The sloping control panel of a laboratory shaker needs a coloured face round its display, four keys and knob. Sizes in mm from the panel's centre, x across, y up the slope.

- It lies in a recess 1 deep and 75.6 high, 145.6 wide at the top and 139.6 at the bottom. Both long edges bow downward by 1.5; corner radius 3.3.
- The panel is curved across x at a radius of 1,269.
- Display: 65 × 38 at (1, 9), behind an opening of 66.4 × 39.4. Hide the edges of both.
- A clear pane, 75 × 46 at (0, 9), lies flush with the recess floor; cover its joint.
- Keys: 9.5 across, in 9.8 holes at x -45.5, -24.7, -3.9 and 16.9, y -25. They must move freely.
- Knob: 21 across at (48.5, -20), over a 7 mm bush in an 8 mm hole.
- Gloved hands, daily wiping with alcohol.
- 2,000 a year.

A thin film is enough, since the panel behind it takes the finger's force. I use self-adhesive PET, 0.25 mm thick, because it withstands alcohol. It is cut flat on a steel-rule die: laid to the 1,269 mm radius, its surface stretches by only 0.125 / 1,269 = 0.01 %.

The outline stays 0.3 mm inside the recess all round. The face then lies 0.75 mm below the panel round it, where a wiping cloth or a glove does not catch its edge.

The window is 59 × 32 mm. It hides 3 mm of the display on every side and reaches 3.7 mm inside the edge of the opening. The film overlaps the clear pane by at least 7 mm, which covers the joint.

The key holes are 11 mm, 0.75 mm clear of the keys all round and 0.6 mm outside the edges of the holes in the panel. They need this much because within its recess the film can be laid 0.3 mm off in any direction, and a little more at the outer keys if it lies askew. Holes of 10 mm would stand only 0.1 mm outside the panel's, and the film could then hang over an edge and rub on a key. The knob's hole is 10 mm and disappears under the knob.

The part in FreeCAD (millimetres):

```python
"""Overlay."""

from math import radians, sin, sqrt

import FreeCAD as App
import Part
from FreeCAD import Vector

WIDTH = 200
BOW_R = 1000
SLOPE = 52
PANEL_R = BOW_R / sin(radians(SLOPE))
OVERLAY_TOP, OVERLAY_BOTTOM, OVERLAY_H, OVERLAY_SAG, OVERLAY_T, RECESS = 145, 139, 75, 1.5, 0.25, 1
LCD_AT = (1, 9)
WINDOW = (59, 32)
KEY_D = 9.5
KEY_PITCH = 20.8
KEYS = [(-45.5 + i * KEY_PITCH, -25) for i in range(4)]
KNOB_AT = (48.5, -20)
BLANK_H = 6


def panel_bow(depth):
    """All that lies more than depth behind the bowed panel."""
    z = -depth - WIDTH**2 / 8 / PANEL_R
    rise = PANEL_R - sqrt(PANEL_R**2 - (WIDTH / 2)**2)
    left, right = Vector(-WIDTH / 2, -60, z), Vector(WIDTH / 2, -60, z)
    arc = Part.Arc(left, Vector(0, -60, z + rise), right).toShape()
    sides = Part.makePolygon([right, Vector(WIDTH / 2, -60, -300), Vector(-WIDTH / 2, -60, -300), left])
    return Part.Face(Part.Wire([arc] + sides.Edges)).extrude(Vector(0, 120, 0))


def round_corners(prism, radius):
    """Round the upright edges of a prism."""
    return prism.makeFillet(radius, [e for e in prism.Edges if e.BoundBox.ZLength > BLANK_H / 2])


def overlay_outline(margin=0):
    top, bottom, y = OVERLAY_TOP / 2 + margin, OVERLAY_BOTTOM / 2 + margin, OVERLAY_H / 2 + margin
    z = -BLANK_H
    wire = Part.Wire([
        Part.Arc(Vector(-bottom, -y, z), Vector(0, -y - OVERLAY_SAG, z), Vector(bottom, -y, z)).toShape(),
        Part.LineSegment(Vector(bottom, -y, z), Vector(top, y, z)).toShape(),
        Part.Arc(Vector(top, y, z), Vector(0, y - OVERLAY_SAG, z), Vector(-top, y, z)).toShape(),
        Part.LineSegment(Vector(-top, y, z), Vector(-bottom, -y, z)).toShape(),
    ])
    return round_corners(Part.Face(wire).extrude(Vector(0, 0, BLANK_H)), 3 + margin)


def overlay_blank():
    corner = Vector(LCD_AT[0] - WINDOW[0] / 2, LCD_AT[1] - WINDOW[1] / 2, -BLANK_H)
    openings = [round_corners(Part.makeBox(WINDOW[0], WINDOW[1], BLANK_H, corner), 1.5)]
    for x, y in KEYS:
        openings.append(Part.makeCylinder(KEY_D / 2 + 0.75, BLANK_H, Vector(x, y, -BLANK_H)))  # clears the panel's hole even if the film is laid off centre
    openings.append(Part.makeCylinder(5, BLANK_H, Vector(KNOB_AT[0], KNOB_AT[1], -BLANK_H)))
    return overlay_outline().cut(openings)


depth = RECESS
thickness = OVERLAY_T

film = overlay_blank().common(panel_bow(depth - thickness))
film = film.cut(panel_bow(depth))

result = film
Part.show(result)
```
